Two small slides carry the dressing tool of a gear grinding machine. If the control fails, a fixed stop at each end of travel must catch a guide carriage.

- The stop stands on the rail's mounting face, over an M6 thread whose axis is 19 mm from the rail's middle. The rail is 20 mm wide.
- At the end of travel the carriage's end face must be held 8 mm from that axis. That face is a plastic end cap with its wiper, 13.5 mm thick in front of the steel body.
- The carriage's underside is 4.6 mm above the mounting face. The slide passes over at 30 mm, and the screw's head must stay below it.
- The drive can push with 4.3 kN at its peak, and arrives at up to 250 mm/s.
- Grinding oil and grit are present.
- Each slide has two stops, so 160 a year are needed.

A round collar is the simplest stop here: however it turns on its screw, its side stays 8 mm from the axis. So it is 16 mm across, which would leave 1 mm even beside the rail.

It is also 16 mm high. The slide's steel bar, described below, then meets it over about 11 mm of height, and the head of an M6 cap screw on top ends at 22 mm, well under the slide at 30. An M6 × 25 screw still has 9 mm in the thread below.

The peak push acts about 10 mm up and tries to tip the collar with 4.3 kN · 10.3 mm = 44 N m. A screw tightened to some 9 kN holds it down with 9 kN · 7.5 mm = 68 N m. Friction holds it sideways with only about 0.15 · 9 kN = 1.4 kN, so under the peak push the collar slides 0.3 mm, until its bore meets the screw. The other 2.9 kN shear the screw with 2.9 kN / 20.1 mm² = 144 MPa, which one of class 8.8 bears besides its tension.

The collar must not meet the carriage itself: it would strike the end cap, which leads the balls round and is not made for 4.3 kN or a knock. If the cap broke, balls would be lost and the slide could run on by up to 13.5 mm. So the slides' designer is asked for a steel bar under each slide, 50 mm long across the travel, 25 mm wide along it and 25.4 mm high, which puts its underside 4.6 mm above the mounting face. Its two long sides meet the two collars, and the caps stay free. Two M8 screws with sunk heads, 30 mm apart and tightened to some 17 kN each, hold the bar to the slide with 0.15 · 34 kN = 5.1 kN. The push tips the bar with 4.3 kN · 19.7 mm = 85 N m, and the screws hold it with 34 kN · 12.5 mm = 425 N m.

The same designer is asked to move the stops' threads, so that each collar meets the middle of its bar. On the feed slide they stand 60 mm from the rail's middle, toward the other rail, and 25 + 65 + 16 = 106 mm apart: the bar, the travel and the collar. The traverse slide reaches only 27 mm beyond the rail's middle, too little for a bar beside the carriages. There the threads stand in line with the rail, the nearer one 15 mm past its front end, and 25 + 156 + 16 = 197 mm apart. The carriages still stop in the same places, though no longer 8 mm from a stop's axis. As drawn, without the bars and with the threads 19 mm from the rail's middle, the stop does not catch the carriage safely, so both changes must be agreed before the stops are made.

C45 dents less than mild steel; the knock at full speed is to be tested. The collar is turned from bar, drilled 6.6 mm, chamfered by 0.5 mm and blackened against rust.

The part in CadQuery (millimetres):

```python
"""End stop."""

import cadquery as cq

CLEARANCE = {4: 4.5, 5: 5.5, 6: 6.6, 8: 9, 10: 11, 12: 13.5, 16: 17.5}
END_STOP = (16, 16)  # of the dresser: across, high


def make_end_stop():
    across, high = END_STOP
    return (
        cq.Workplane("XY")
        .circle(across / 2)
        .circle(CLEARANCE[6] / 2)
        .extrude(high)
        .edges("%CIRCLE")
        .chamfer(0.5)
    )


result = make_end_stop()
```
